An oil-filled cable box on a subsea vehicle needs a seal between its rim and a flat lid. About the box's centre, the rim is 264 × 240 mm outside with 8 mm corners and 228 × 204 mm inside with 18 mm corners, and twelve M6 screws pass at ±123 and ±41 mm along the long sides, 111 mm from the centre line, and at ±37 mm on the short sides, 123 mm out. The mineral oil stays up to 1 bar above the surrounding sea at any depth, the lid may be metal or acrylic, and with two boxes on each of six vehicles the need is 12 a year.

Only 1 bar acts across the joint, whatever the depth, so a flat gasket is enough and the rim needs no groove. Nitrile suits mineral oil on one side and sea water on the other.

I cut it from 1.5 mm sheet by laser, which needs no tool for a dozen pieces a year. Tightened to 1.25 mm, it is squeezed by a sixth. That is gentle enough for an acrylic lid.

The outline and window follow the rim exactly, so the whole 18 mm land seals. The 6.6 mm screw holes leave 5.7 mm of rubber on each side.

The screws are 82 and 74 mm apart. At 1 bar the lid is pushed off with 0.1 × 228 × 204 = 4.7 kN, or about 390 N a screw.

CAD program (OpenSCAD, mm):

```openscad
// Box gasket.

$fn = 96;

CLEAR_6 = 6.6;
PACK_CORNER = 8;
GASKET_T = 1.5;
JB_L = 264;
JB_W = 240;
JB_WALL = 18;
JB_SCREWS = [
    for (x = [-3, -1, 1, 3], y = [-3, -1, 1, 3])
        if (max(abs(x), abs(y)) == 3)
            [x * (JB_L - JB_WALL) / 6, y * (JB_W - JB_WALL) / 6]
];
POCKET_R = 18;

module centred(length, width, radius) {
    offset(r = radius)
        square([length - 2 * radius, width - 2 * radius], center = true);
}

module box_gasket() {
    linear_extrude(height = GASKET_T)
        difference() {
            centred(JB_L, JB_W, PACK_CORNER);
            for (p = JB_SCREWS)
                translate(p)
                    circle(d = CLEAR_6);
            centred(JB_L - 2 * JB_WALL, JB_W - 2 * JB_WALL, POCKET_R);
        }
}

box_gasket();
```
